When the robot's upper arm swings 100°, its elbow has to turn 200° the other way. A belt does this by rolling round a pulley that stands still on the column. That fixed pulley is your part, 20 a year.

Heights are from the column's boss, on which it sits. The boss is 50 mm across with a 27 mm bore and has four M3 threads on a 40 mm circle. A 26 mm shaft turns in the middle. The belt is HTD 3M, 6 mm wide, and runs from 2 to 8 mm up. The elbow's pulley, 133 mm away, has 30 teeth and a flange that guides the belt's upper edge.

The arm turns round all this. Its floor lies 1 mm below the boss's top, its wall 32 mm from the axis, and a soft vacuum tube sweeps past 11 mm up. In a crash the drive's peak of 28 N m comes on to the pulley.

Twice the angle at the elbow means twice its 30 teeth, so this pulley has 60. It is turned from 6061-T6, its grooves are milled, and it is anodised.

The only flange is at the bottom, 1.6 mm thick, which leaves 0.4 mm under the belt. The elbow's flange guards the other edge. At 60.5 mm across, the flange clears the arm's wall by 1.7 mm. Above the teeth the pulley steps in to 51 mm, below the groove bottoms at 54 mm, so the cutter runs out freely.

The pulley is 10 mm high and the vacuum tube passes 1 mm above it. The four M3 screws are therefore countersunk, so that no head can catch the tube. In a crash the torque puts 28/(4 × 0.020) = 350 N on each, and the belt's pull adds up to 28/0.0286/4 = 245 N. Together that is about 130 MPa on the 4.5 mm² core of its thread.

The 28 mm bore leaves 1 mm all round the turning shaft.

The part in build123d (millimetres):

```python
"""Shoulder pulley."""

import math
from build123d import *

RIGHT, LEFT, BACK, FRONT, UP, DOWN = (1, 0, 0), (-1, 0, 0), (0, 1, 0), (0, -1, 0), (0, 0, 1), (0, 0, -1)
ADD, CUT = Mode.ADD, Mode.SUBTRACT
CLEAR = {3: 3.4, 4: 4.5, 5: 5.5, 6: 6.6}
SUNK_HEAD = 2.24  # ISO 10642: the head's width in thread diameters
LEAD_IN = 0.5  # the usual chamfer


def spot(x, y, z, way=UP, turn=0):
    tilt = {UP: (0, 0, 0), DOWN: (180, 0, 0), RIGHT: (0, 90, 0), LEFT: (0, -90, 0), FRONT: (90, 0, 0), BACK: (-90, 0, 0)}
    return Location((x, y, z), tilt[way]) * Rot(0, 0, turn)


def circle(across, count, z, way=UP, start=0):
    return [spot(*polar(across / 2, start + 360 * k / count), z, way) for k in range(count)]


ORIGIN = Location()
SHOULDER_D = 26
BELT_PITCH = 3
PULLEY_H = 10
TEETH_Z = (1.6, 9)
SHOULDER_TEETH = 60
SHOULDER_PULLEY_SCREWS = circle(40, 4, PULLEY_H)
STANDING, HANGING = (Align.CENTER, Align.CENTER, Align.MIN), (Align.CENTER, Align.CENTER, Align.MAX)


def disc(across, z0, z1, at=(0, 0), mode=ADD):
    with Locations((*at, min(z0, z1))):
        Cylinder(across / 2, abs(z1 - z0), align=STANDING, mode=mode)


def drill(places, across, depth):
    with Locations(*places):
        Cylinder(across / 2, depth, align=HANGING, mode=CUT)


def countersink(places, size, depth):
    """A clearance hole for an ISO 10642 screw."""
    drill(places, CLEAR[size], depth)
    with Locations(*places):
        Cone(size / 2, SUNK_HEAD * size / 2, (SUNK_HEAD - 1) * size / 2, align=HANGING, mode=CUT)


def turned(*profile, mode=ADD, arc=360):
    """The outline (radius, z), revolved about z. A third size chamfers that corner."""
    with BuildSketch(Plane.XZ) as section:
        Polygon(*[corner[:2] for corner in profile], align=None)
        for r, z, size in [corner for corner in profile if corner[2:] > (0,)]:
            chamfer(section.vertices().sort_by_distance((r, z))[0], size)
    revolve(section.sketch, Axis.Z, arc, mode=mode)


def rod(across, z0, z1, edge=LEAD_IN):
    turned((0, z0), (across / 2, z0, edge), (across / 2, z1, edge), (0, z1))


def raised(sketch, place, z0, z1, mode=ADD):
    plane = Plane(place).offset(min(z0, z1))
    extrude(plane * sketch, abs(z1 - z0), dir=plane.z_dir, mode=mode)


def pitch_radius(teeth):
    return teeth * BELT_PITCH / (2 * math.pi)


def tip_radius(teeth):
    return pitch_radius(teeth) - 0.38


def toothed(teeth, z0, z1):
    with BuildSketch() as rim:
        Circle(tip_radius(teeth))
        with PolarLocations(tip_radius(teeth) - 0.28, teeth):
            Circle(1, mode=CUT)
        fillet(rim.vertices(), 0.25)
    raised(rim.sketch, ORIGIN, z0, z1)


def pulley(teeth):
    """It has one flange; that of its partner guides the belt's other edge."""
    rod(2 * tip_radius(teeth) + 4, 0, TEETH_Z[0], 0.3)
    toothed(teeth, *TEETH_Z)
    disc(2 * tip_radius(teeth) - 5.5, TEETH_Z[1], PULLEY_H)


with BuildPart() as wheel:
    pulley(SHOULDER_TEETH)
    disc(SHOULDER_D + 2, 0, PULLEY_H, mode=CUT)
    countersink(SHOULDER_PULLEY_SCREWS, 3, PULLEY_H)

result = wheel.part
```
